Two steel side plates, 8 mm thick, form each track frame of a small tracked vehicle. Something must hold them 124 mm apart, inner face to inner face, at six places a frame. That makes 720 a year, so one piece for every place would suit us.

At each place two M10 bolts run from the outer plate right through to the hull. They lie side by side, 36 mm apart, and each clamps with up to 20 kN. Places stand as close as 52 mm above one another, and mud has to fall between them.

Midway between the plates, some places also carry something on an M8 thread: from below a rubber buffer with a 16 mm stud, which pushes up with about 1 kN on a hard bump, or from above a track slide whose screw enters 15 mm.

Wet, gritty, outdoors.

One bar that takes both bolts beats two tubes: it can't turn, and it gives the M8 thread somewhere to sit. I saw it from 60 × 20 flat bar in 6061-T6, 124 long, and anodise it.

Two 11 mm holes run the whole length. A drill wanders over 124 mm, so they are drilled from both ends, and the millimetre of clearance takes up the step in the middle. In 20 mm of thickness each keeps 4.5 mm above and below.

An M8 hole goes through the middle of every bar, used or not. At 720 a year one part number is worth more than the tapping saved. It serves a buffer below or a slide above, and 20 mm takes the 16 mm stud.

At that hole the section is 1,200 − 190 − 160 = 850 mm², so 40 kN of clamping gives 47 MPa. Bars 20 high on a 52 mm pitch leave 32 mm for mud.

CAD program (build123d, mm):

```python
"""Spacer bar. Flat bar between the side plates; the frame's bolts run through it, the lowest ones carry a buffer, and the top rear one the slide shoe."""

from build123d import *

SIDES = ENDS = (-1, 1)
DOWN = (Align.CENTER, Align.CENTER, Align.MAX)
CLEAR = {3: 3.4, 4: 4.5, 5: 5.5, 6: 6.6, 8: 9, 10: 11, 12: 13.5, 16: 18}  # ISO 273 medium, except M16, which has 17.5 there
FRAME_IN = 62
SPACER_PITCH, SPACER_W, SPACER_T = 36, 60, 20


def on(plane, points):
    """Places on a plane; a number stands for the level plane at that height."""
    plane = plane if isinstance(plane, Plane) else Plane.XY.offset(plane)
    return [plane.location * Pos(*p) for p in points]


def facing(origin, way):
    """A place whose z axis points the given way."""
    return Plane(origin, x_dir=(0, 0, 1) if abs(way[2]) < 0.5 else (1, 0, 0), z_dir=way).location


def drill(places, diameter, depth):
    with Locations(*places):
        Cylinder(diameter / 2, depth, align=DOWN, mode=Mode.SUBTRACT)


with BuildPart() as bar:
    Box(SPACER_W, 2 * FRAME_IN, SPACER_T)
    drill([facing((end * SPACER_PITCH / 2, FRAME_IN, 0), (0, 1, 0)) for end in ENDS], CLEAR[10], 2 * FRAME_IN)
    drill(on(SPACER_T / 2, [(0, 0)]), 8, SPACER_T)

result = bar.part
```
